Keep dust and splashes (IP54) out of a robot joint at its plastic end cap. The joint's barrel is 151 mm outside and 143 mm inside, and its end is cut off on a slant, 17° from square. The cap's edge has the same slant. Measured square to the barrel's axis, that edge reaches at least from 73.5 to 76.3 mm radius all round.

Screws draw the cap down on fixed posts, which leave a gap of 2 mm between the two faces. The cap is thin plastic, so the seal must not push hard, and it must even out small errors of a painted casting. Mechanics take the cap off for service and should not have to position a loose seal. Two joints in each arm use it: 2,000 a year.

A slanted cut through a round barrel is an ellipse, so the seal is one too: its long axis is the short one divided by cos 17°. Outside it measures 152 × 158.9 mm, inside 145.6 × 152.3 mm. That leaves a strip 3.2 mm wide at its narrowest, of which about 2 mm or more lies on both rim and cap edge all round.

Soft closed-cell EPDM foam, 3 mm thick, is squeezed by a third in the 2 mm gap. Open-cell foam squeezed no further than this would soak up water and let it through. The closed-cell foam takes up unevenness with little force on the cap. A solid rubber ring squeezed as far would push much harder.

The sheet is self-adhesive and stays on the cap when that comes off. The shape is flat with one constant thickness, so a steel-rule die cuts it in one stroke; a moulded seal would need a costlier tool for nothing.

The model, in OpenSCAD:

```openscad
// Large gasket. Drawn at its free thickness.

$fn = 360;

RIM_SLOPE = 17;
GASKET_THICK = 3;
eps = 0.01;

r = 75.5;

stretch = 1 / cos(RIM_SLOPE);

module gasket() {
    scale([stretch, 1, 1])
        difference() {
            cylinder(h = GASKET_THICK, r = r + 0.5);
            translate([0, 0, -eps])
                cylinder(h = GASKET_THICK + 2 * eps, r = r - 2.7);
        }
}

gasket();
```
